This part spans the two guide tubes of a paving clamp's jaw. It carries the cylinder, springs and rod bearings of a bar that holds stones down when the jaw lets go. Positions run along the span from its middle.

- Guide tubes: 40 mm wide, flat tops level, centred at ±220 mm; welded joint.
- Rod bearings: bosses 40 mm across, upright, at ±140 mm. A spring pushes up on each with 0.45 kN.
- Cylinder: stands on top at −48 mm, its 16 mm rod passing down. Two M8 screws at −77 and −19 mm.
- The cylinder has its own end stops, so it pulls no harder than springs and bar: 1.0 kN, pressing down here.
- The rods must stay parallel.
- 150 a year, outdoors.

One flat plate can set the distances between both bearings and the cylinder in a single laser cut, so the rods' spacing does not depend on the welder. It is S355, 82 × 460 mm and 7.9 mm thick.

At 460 mm the plate laps 30 mm onto each tube and leaves a 10 mm ledge for the weld. The bosses sit in 40.2 mm holes and are welded there. In so thin a plate the 0.2 mm of play lets a boss lean by about 1.4°, so two mandrels, parallel and square to the plate, must hold the bores while the bosses are welded.

The cylinder's push and the springs' lift partly cancel. At the cylinder the moment is about 69 Nm. The plate is 62 mm wide beside the 20 mm rod hole, so the stress is about 106 MPa. The rod hole leaves 2 mm all round, because the cylinder guides its own rod. The two M8 threads are tapped in the plate in a jig after welding, so no nuts are needed underneath.

The part in CadQuery (millimetres):

```python
"""Push-off bridge."""

import cadquery as cq

T8 = 7.94
WELD_GAP = 0.2  # added to the boss's diameter for its laser-cut hole
BOSS_D = 40
SET_GUIDE_Y = 220
PUSH_ROD_Y = 140
PUSH_BRIDGE = (82, 2 * SET_GUIDE_Y + 20)
PUSH_RAM_Y = -48
PUSH_PISTON_ROD = 16
PUSH_BOLT_Y = 29


result = (
    cq.Workplane("XY")
    .box(*PUSH_BRIDGE, T8, centered=(True, True, False))
    .edges("|Z")
    .fillet(10)
    .workplane(origin=(0, 0, 0))
    .pushPoints([(0, -PUSH_ROD_Y), (0, PUSH_ROD_Y)])
    .circle((BOSS_D + WELD_GAP) / 2)
    .cutThruAll()
    .pushPoints([(0, PUSH_RAM_Y)])
    .circle((PUSH_PISTON_ROD + 4) / 2)
    .cutThruAll()
    .pushPoints([(0, PUSH_RAM_Y - PUSH_BOLT_Y), (0, PUSH_RAM_Y + PUSH_BOLT_Y)])
    .circle(8 / 2)  # M8
    .cutThruAll()
)
```
